The electronics bay of a racing quadcopter is open at front and back. One of these closes each end, and the rear one also guides the radio receiver's aerials out.

- The bay lies between two flat decks whose facing surfaces are 13 mm apart. The upper deck is 2 mm thick, the lower 1.5 mm.
- Both decks have slots at 12.5 mm either side of the centre line, 1.7 mm wide, with a straight part 7.2 mm long.
- Two aerial tubes, 2.4 mm across, pass through at mid-height, 19.5 mm either side of the centre line, and are glued there.
- It carries no flight load, only knocks.
- It has to go in by hand without tools, and be held once the lower deck is screwed on.
- 6,000 a year; front and rear are the same part.

Tabs in the deck slots hold the plate without a single screw, so it only has to be stood in place before the bay is closed. It is routed from 1.5 mm phenolic laminate, 44 mm wide.

Between its shoulders it is 12.8 mm high, so the decks close on their posts and not on this plate. The four tabs are 7 mm wide and 1.5 mm long, which keeps them flush in the thinner deck. A cutter can't leave a sharp inside corner, so a 1.6 mm relief at each tab's root lets the shoulder seat. The tabs' outer corners are rounded by 0.5 mm, a small lead-in that is enough for a hand.

The aerial holes are 2.5 mm, with 1.25 mm of material left on each side. Three windows 8 mm high lighten the rest.

The model, in build123d:

```python
"""Bulkhead."""

from build123d import *

DECK_T = 1.5
ARM_T = 3
SHORT_POST = 10
WINDOW_R = 1.2
BULKHEAD_W = 44
TAB_X, TAB_W, TAB_PLAY = 12.5, 7, 0.2
TAB_RELIEF = 1.6  # at each tab's root, so that the shoulder seats
BULKHEAD_WINDOWS = [(0, 11), (13, 8)]  # centre, width
BULKHEAD_WINDOW_H = 8
BULKHEAD_HOLE_X, BULKHEAD_HOLE_D = 19.5, 2.5


def both(*points):
    """Points of the left side with their twins on the right."""
    return [(side * x, y) for x, y in points for side in (1, -1)]


def fore_and_aft(*points):
    return [(x, end * y) for x, y in both(*points) for end in (-1, 1)]


def cut_holes(points, d):
    with Locations(*points):
        Circle(d / 2, mode=Mode.SUBTRACT)


height = SHORT_POST + ARM_T - TAB_PLAY
with BuildPart() as plate:
    with BuildSketch() as outline:
        Rectangle(BULKHEAD_W, height)
        with Locations(*both((TAB_X, 0))):
            Rectangle(TAB_W, height + 2 * DECK_T)
        with Locations(*fore_and_aft(*[(TAB_X + side * (TAB_W + TAB_RELIEF) / 2, height / 2) for side in (1, -1)])):
            Circle(TAB_RELIEF / 2, mode=Mode.SUBTRACT)
        fillet(outline.vertices().filter_by(lambda v: abs(v.Y) > height / 2 + 1), 0.5)  # lead-in of the tabs
        for x, width in BULKHEAD_WINDOWS:
            with Locations(*both((x, 0))):
                RectangleRounded(width, BULKHEAD_WINDOW_H, WINDOW_R, mode=Mode.SUBTRACT)
        cut_holes(both((BULKHEAD_HOLE_X, 0)), BULKHEAD_HOLE_D)
    extrude(amount=DECK_T)

result = plate.part
```
